This plate is the foot of a surveying instrument's levelling base. It sits flat on a tripod head, and three footscrews stand in it without any play about the vertical.

Heights are from the tripod head, radii from the centre.
- Centre: a steel insert with an M24 x 1.5 outer thread; its 34 mm flange lies on the plate.
- Feet: at 57 mm radius, at −25, 95 and 215 degrees. Each is 14 mm across, its underside at 8 mm, and ends in an 8 mm ball. The ball rests on two hardened pins, 4 x 12 mm, lying radially with their axes 8.5 mm apart and 4.5 mm high.
- A sprung cover plate lies on top at 13 mm. It has three 4.5 mm holes at 35 mm radius, on the feet's angles.

Each foot presses down with about 110 N. The plate lives in rain and mud. We need 1,000 a year.

The plate has to place six pins and a thread accurately and stay flat on the tripod. I mill it from 6061 plate and powder-coat it; 1,000 a year don't repay a casting tool for so simple a shape. The pin pockets and all threads are masked for the coating: 0.06 to 0.1 mm of powder on each wall would set a pocket's pins 0.12 to 0.2 mm closer together, and unevenly, and it would clog the threads.

The cover plate fixes the thickness at 13 mm. Each pin pocket is 12.5 mm wide, exactly the width over both pins, so its walls place them and adhesive only holds them. It is 17 mm long, so the cutter's 2.5 mm corner radii lie beyond the pins' ends. A floor of 2.5 mm stays under the pins. Above them a round room of 14.8 mm leaves 0.4 mm a side round the foot.

The outline is a triangle with bulging sides. Its blunt corners reach 69 mm, which leaves 3.5 mm of wall outside each pocket. The insert's thread runs through the full thickness. The three M4 holes for the cover plate are blind and end 3 mm above the underside, so no water rises through them.

CAD program (FreeCAD, mm):

```python
"""Base plate."""

import math
import FreeCAD as App
import Part
from FreeCAD import Vector

UP = Vector(0, 0, 1)
DOWN = Vector(0, 0, -1)
PITCH = {2: 0.4, 2.5: 0.45, 3: 0.5, 4: 0.7, 5: 0.8, 6: 1}  # ISO metric coarse
FOOT_R = 57
FOOT_ANGLES = (-25, 95, 215)
PLATE_H, PLATE_CORNER_R, PLATE_SIDE_R, PLATE_CORNER_W, PLATE_SOLE = 13, 69, 61, 26, 2
INSERT_D = 24
SPRING_SCREW_R = 35
RAIL_D = 4
RAIL_L = 12
RAIL_SPAN = 8.5
RAIL_FLOOR = 2.5
FOOT_ROOM_D = 14.8
FOOT_ROOM_Z = 6.5
RAIL_POCKET_R = 2.5


def polar(r, angle, z=0):
    return Vector(r * math.cos(math.radians(angle)), r * math.sin(math.radians(angle)), z)


def fillet_upright(solid, height, radius):
    """Round the upright edges of a prism."""
    edges = [e for e in solid.Edges if abs(e.Vertexes[0].Z - e.Vertexes[-1].Z) > height / 2]
    return solid.makeFillet(radius, edges)


def tapped_blind(at, d, depth):
    """A blind tapped hole that goes down from a point, with the drill's core and tip under it."""
    core = d / 2 - PITCH[d] / 2
    pilot_depth = depth + 2.2 * PITCH[d]
    thread = Part.makeCylinder(d / 2, depth + 0.4, at + UP * 0.4, DOWN)
    pilot = Part.makeCylinder(core, pilot_depth, at, DOWN)
    tip = Part.makeCone(core, 0, 0.6 * core, at + DOWN * pilot_depth, DOWN)
    return thread.multiFuse([pilot, tip]).removeSplitter()


def plate_slab(z, height, inset=0):
    """A triangle with bulging sides and blunt corners."""
    edges = []
    for a in FOOT_ANGLES:
        ends = [App.Rotation(UP, b).multVec(Vector(PLATE_CORNER_R - inset, s * PLATE_CORNER_W / 2, z))
                for s, b in ((-1, a), (1, a), (-1, a + 120))]
        edges.append(Part.LineSegment(ends[0], ends[1]).toShape())
        edges.append(Part.Arc(ends[1], polar(PLATE_SIDE_R - inset, a + 60, z), ends[2]).toShape())
    slab = Part.Face(Part.Wire(edges)).extrude(UP * height)
    return fillet_upright(slab, height, 8)


RAIL_POCKET = (RAIL_L + 2 * RAIL_POCKET_R, RAIL_SPAN + RAIL_D)

plate = plate_slab(PLATE_SOLE, PLATE_H - PLATE_SOLE)
plate = plate.makeChamfer(0.8, [e for e in plate.Edges if e.CenterOfMass.z > PLATE_H - 0.01])
plate = plate.fuse(plate_slab(0, PLATE_SOLE, 2)).removeSplitter()

length, width = RAIL_POCKET
pocket = Part.makeBox(length, width, PLATE_H, Vector(FOOT_R - length / 2, -width / 2, RAIL_FLOOR))
pocket = fillet_upright(pocket, PLATE_H, RAIL_POCKET_R)
for a in FOOT_ANGLES:
    plate = plate.cut(pocket.rotated(Vector(0, 0, 0), UP, a))
    plate = plate.cut(Part.makeCylinder(FOOT_ROOM_D / 2, PLATE_H, polar(FOOT_R, a, FOOT_ROOM_Z)))
    plate = plate.cut(tapped_blind(polar(SPRING_SCREW_R, a, PLATE_H), 4, 7.5))

plate = plate.cut(Part.makeCylinder(INSERT_D / 2, PLATE_H + 2, Vector(0, 0, -1)))

result = plate.removeSplitter()
Part.show(result)
```
